- The pivot on which a robot's wrist swings. The shaft is held fast in the forearm and carries a bearing on each side.
- Datum: the forearm's mid-plane. Its eye is 140 mm wide, with a 64 mm cable slot in the middle. The bores are 58 mm on the left and 56 mm on the right.
- Bearings 30210 (50 mm bore, inner ring 20 wide), cones' backs at ±139.75 mm. Their cages need room at the small end.
- Seals for a 65 mm track stand 78 to 86 mm out on both sides. On the right, a separate spacer between eye and bearing provides the track.
- Locknuts KM9 (M45 x 1.5, 10 wide) hold both bearings.
- Worst load: 18 kN on the left bearing, 5 kN on the right.
- 300 needed each year.

The shaft must enter from one side, so its diameters fall from left to right. A 65 mm collar meets the forearm's left face and stops it. The seats behind it are 58.06 and 56.06 mm. The smaller seat passes the larger bore freely, and each is pressed over its own length only.

On the left the collar doubles as the seal's track. It steps down to 57 mm for the last 6 mm before the bearing, to clear the cage. On the right the shaft drops to 50.03 mm at the eye's face, and that shoulder takes the spacer and the nut's force.

The left load bends the shaft where it enters the forearm: 18 kN x 68 mm on 58 mm gives 64 MPa. The right side sees 28 MPa. 42CrMo4 as sold bears this many times over.

It is turned between chuck and tailstock, 305.5 mm long, with a thread and relief at each end. Seats and seal track are ground.

The model, in OpenSCAD:

```openscad
// Wrist shaft.

$fn = 96;

PRESS = 0.06;  // on the shaft's diameter
GRIP = 0.03;

// 30210
MIDDLE_d = 50;
MIDDLE_T = 21.75;
MIDDLE_B = 20;

// KM9
KM9_d = 45;
KM9_pitch = 1.5;
KM9_high = 10;

FORE_EYE_Y = 70;
WRIST_CUP = 118;
WRIST_TRACK = 65;
WRIST_SEATS = [56, 58];  // right and left bore of the forearm: each seat of a shaft is pressed over its own length only
WRIST_ABUTMENT = 57;  // what bears on the small end of a cone stays clear of its cage
CAGE_ROOM = 6;
FORE_SLOT = 64;

WRIST_CONE = WRIST_CUP + MIDDLE_T;

small = WRIST_SEATS[0] + PRESS;
large = WRIST_SEATS[1] + PRESS;
tight = MIDDLE_d + GRIP;
shoulder = WRIST_CONE - MIDDLE_B;

// From a bearing seat over the relief to the end of the locknut's thread.
function threaded_end(seat, back) =
    let (thread = KM9_d / 2, root = thread - KM9_pitch, end = back + KM9_high + 3)
    [
        [seat / 2, back - 5], [seat / 2 - 1, back - 4],
        [root, back - 4], [root, back],
        [thread, back], [thread, end - KM9_pitch],
        [root, end], [0, end]
    ];

// A shoulder at z, with a lead-in on the larger diameter.
function step_down(z, large, small, lead = 0.5) =
    [[large / 2, z - 3 * lead], [large / 2 - lead, z], [small / 2, z]];

// The same end, pointing down.
function flipped(points) =
    [for (i = [len(points) - 1 : -1 : 0]) [points[i][0], -points[i][1]]];

right_end = concat(
    step_down(-FORE_EYE_Y, WRIST_TRACK, large),
    step_down(-FORE_SLOT / 2, large, small, 0.3),
    step_down(FORE_EYE_Y, small, tight),
    threaded_end(tight, WRIST_CONE)
);

// Drawn in from the left until its collar meets the forearm.
profile = concat(
    flipped(right_end),
    step_down(shoulder - CAGE_ROOM, WRIST_TRACK, WRIST_ABUTMENT),
    step_down(shoulder, WRIST_ABUTMENT, tight),
    threaded_end(tight, WRIST_CONE)
);

rotate_extrude()
    polygon(profile);
```
